- Lid of a table-top pump unit; it carries the control board and the key film.
- Datum: middle of the seam with the lower shell, z up, y to the back.
- Lower shell: 188 x 132 mm with 7 mm corners. Its locating lip stands 2 mm up, between 1.4 and 2.6 mm in from the outside.
- Four screws of 2.9 mm come up at (±82, ±54) from posts that end at z = 14, and stand out 6.9 mm.
- The pump reaches z = 15.1, and the rubber sleeve on its motor z = 16.1.
- Film: 153 x 67 x 0.25 mm, centred at y = 7, with a clear pane of 25 x 47 x 0.1 mm under its middle.
- Board: 140 x 66 x 1.6 mm, with 2.2 x 6.5 mm screws at x = 0 and ±58, y = -21 and 35. Its displays, 7 mm high, end at the pane: 16 x 13 mm at (0, 19.5) and 8 x 13 mm at (0, -4.5). Its switches work through the lid under keys 14 mm wide, at x = -61, -41.5 and -22, y = 23 and -3.5, and at (24, 20), (24, -4) and (43.5, 10.5).
- The top face stays below z = 38.
- Wiped clean; 20,000 a year.

The stack under the film sets the height. With the top face at z = 28, displays and board hang down to z = 18.9, which leaves 2.8 mm over the motor's sleeve, and 3.8 mm over the pump for the heads of the board's screws.

I mould the lid in ABS with 2.6 mm walls and 1.5° of draft, so a plain two-plate mould opens along z. The film lies in a recess 0.4 mm deep, which protects its edges from lifting when wiped. A second step of 0.1 mm takes the pane, so the film stays flat over it.

The key holes are 13 mm, which leaves a ledge under each 14 mm key. Two windows open over the displays.

Six posts of 4.9 mm hold the board, and four longer ones meet the posts below. All have pilot holes for thread-forming screws, so there are no inserts. A rebate inside the rim clears the lip by 0.3 mm. The top steps down in 0.5 mm bands at front and back.

The model, in FreeCAD:

```python
"""Top shell. Here z = 0 is the underside of the lower shell, 34 mm below the seam."""

import math
import FreeCAD as App
import Part
from FreeCAD import Vector

DRAFT = 1
LEAD_IN = 0.4
CASE_W, CASE_D, CASE_R, CASE_EDGE = 188, 132, 7, 5
CASE_H, CASE_SPLIT, CASE_WALL, CASE_DRAFT = 62, 34, 2.6, 1.5
LIP_H, LIP_T, LIP_PLAY = 2, 1.2, 0.3
BAND_STEP, FRONT_BANDS, BACK_BANDS = 0.5, (-37, -46, -55), (48.5, 56)
SCREW = {"length": 9.5, "pilot": 2.3, "boss": 6}
BOARD_SCREW = {"pilot": 1.75, "boss": 5}
TOWER_PITCH = (164, 108)
TOWER_H = 48
PANEL_Y = 7
PANEL_W = 153
PANEL_D = 67
PANEL_SINK = 0.4
PANEL_PLAY = 0.4
PANE, PANE_T = (25, 47), 0.1  # clear film, bonded under both windows: the panel is sealed and can be wiped
KEY_HOLE = 13
ROUND_KEYS = [(x, y) for y in (16, -10.5) for x in (-61, -41.5, -22)]  # mirror, active, massage; start, stop, level
POWER_KEY = (43.5, 3.5)
TIMER_KEY = (24, 1)
TIMER_PITCH = 24
SWITCHES = [*ROUND_KEYS, *[(TIMER_KEY[0], TIMER_KEY[1] + s * TIMER_PITCH / 2) for s in (1, -1)], POWER_KEY]
DIGIT_W, DIGIT_L, DIGIT_H, DIGIT_PITCH, WINDOW_R = 7.6, 12.7, 7, 8.2, 0.5
WINDOWS = [((0, 12.5), 2), ((0, -11.5), 1)]  # minutes and level: middle, digits
BOARD_T = 1.6
BOARD_Z = CASE_H - PANEL_SINK - PANE_T - DIGIT_H - BOARD_T
BOARD_SCREWS = [(x, y) for x in (-58, 0, 58) for y in (-28, 28)]


def lean(height, angle=DRAFT):
    return height * math.tan(math.radians(angle))


TOWERS = [(a * TOWER_PITCH[0] / 2, b * TOWER_PITCH[1] / 2) for a in (-1, 1) for b in (-1, 1)]


def rounded_rectangle(width, depth, radius, z=0):
    """A closed wire, centred on the z axis."""
    w, d = width / 2, depth / 2
    x, y = w - radius, d - radius
    up = Vector(0, 0, 1)
    return Part.Wire([
        Part.makeLine(Vector(-x, -d, z), Vector(x, -d, z)),
        Part.makeCircle(radius, Vector(x, -y, z), up, 270, 360),
        Part.makeLine(Vector(w, -y, z), Vector(w, y, z)),
        Part.makeCircle(radius, Vector(x, y, z), up, 0, 90),
        Part.makeLine(Vector(x, d, z), Vector(-x, d, z)),
        Part.makeCircle(radius, Vector(-x, y, z), up, 90, 180),
        Part.makeLine(Vector(-w, y, z), Vector(-w, -y, z)),
        Part.makeCircle(radius, Vector(-x, -y, z), up, 180, 270),
    ])


def flat_piece(outline, thickness):
    return Part.Face(outline).extrude(Vector(0, 0, thickness))


def case_outline(inset):
    return rounded_rectangle(CASE_W - 2 * inset, CASE_D - 2 * inset, CASE_R - inset, CASE_SPLIT)


def case_half(inset=0):
    """The case above its seam, or the room so far inside it."""
    top = CASE_H - inset
    top_inset = inset + lean(top - CASE_SPLIT, CASE_DRAFT)
    top_outline = rounded_rectangle(CASE_W - 2 * top_inset, CASE_D - 2 * top_inset, CASE_R - top_inset, top)
    half = Part.makeLoft([case_outline(inset), top_outline], True, True)
    half = half.makeFillet(CASE_EDGE - inset, [e for e in half.Edges if e.CenterOfMass.z > top - 0.01])
    for bands, shift in ((FRONT_BANDS, -CASE_D), (BACK_BANDS, 0)):
        for k, y in enumerate(bands, 1):
            corner = Vector(-CASE_W / 2, y + shift, top - k * BAND_STEP)
            half = half.cut(Part.makeBox(CASE_W, CASE_D, CASE_EDGE, corner))
    return half


def boss(height, screw=SCREW):
    """A screw boss that rises from a wall at z = 0."""
    radius = screw["boss"] / 2
    return Part.makeCone(radius + lean(height), radius, height + 0.5, Vector(0, 0, -0.5))


def pilot(height, depth, screw=SCREW):
    radius = screw["pilot"] / 2
    hole = Part.makeCone(radius - 0.08, radius, depth - LEAD_IN, Vector(0, 0, height - depth))
    return hole.fuse(Part.makeCone(radius, radius + LEAD_IN, LEAD_IN, Vector(0, 0, height - LEAD_IN)))


def hang(shape, x, y, z):
    """The shape upside down, with its origin at the given point."""
    place = App.Placement(Vector(x, y, z), App.Rotation(Vector(1, 0, 0), 180))
    return shape.transformed(place.toMatrix())


def window_width(digits):
    return (digits - 1) * DIGIT_PITCH + DIGIT_W + 0.2


def lip_rebate():
    return flat_piece(case_outline(CASE_WALL - LIP_T - LIP_PLAY), LIP_H + LIP_PLAY)


def make_window_pane(play=0):
    return flat_piece(rounded_rectangle(PANE[0] + 2 * play, PANE[1] + 2 * play, 2), PANE_T)


ceiling = CASE_H - CASE_WALL
part = case_half().cut(case_half(CASE_WALL))
part = part.cut(lip_rebate())

panel_w, panel_d = PANEL_W + 2 * PANEL_PLAY, PANEL_D + 2 * PANEL_PLAY
part = part.cut(Part.makeBox(panel_w, panel_d, PANEL_SINK,
                             Vector(-panel_w / 2, PANEL_Y - panel_d / 2, CASE_H - PANEL_SINK)))
part = part.cut(make_window_pane(PANEL_PLAY).translated(Vector(0, PANEL_Y, CASE_H - PANEL_SINK - PANE_T)))

for x, y in SWITCHES:
    part = part.cut(Part.makeCylinder(KEY_HOLE / 2, CASE_WALL, Vector(x, y + PANEL_Y, ceiling)))
for (x, y), digits in WINDOWS:
    window = flat_piece(rounded_rectangle(window_width(digits) + 0.8, DIGIT_L + 1, WINDOW_R), CASE_WALL)
    part = part.cut(window.translated(Vector(x, y + PANEL_Y, ceiling)))

post = ceiling - BOARD_Z - BOARD_T
for x, y in BOARD_SCREWS:
    part = part.fuse(hang(boss(post, BOARD_SCREW), x, y + PANEL_Y, ceiling))
    part = part.cut(hang(pilot(post, post + 0.8, BOARD_SCREW), x, y + PANEL_Y, ceiling))

post = ceiling - BAND_STEP - TOWER_H
for x, y in TOWERS:
    part = part.fuse(hang(boss(post), x, y, ceiling - BAND_STEP))
    part = part.cut(hang(pilot(post, SCREW["length"]), x, y, ceiling - BAND_STEP))

result = part.removeSplitter()
Part.show(result)
```
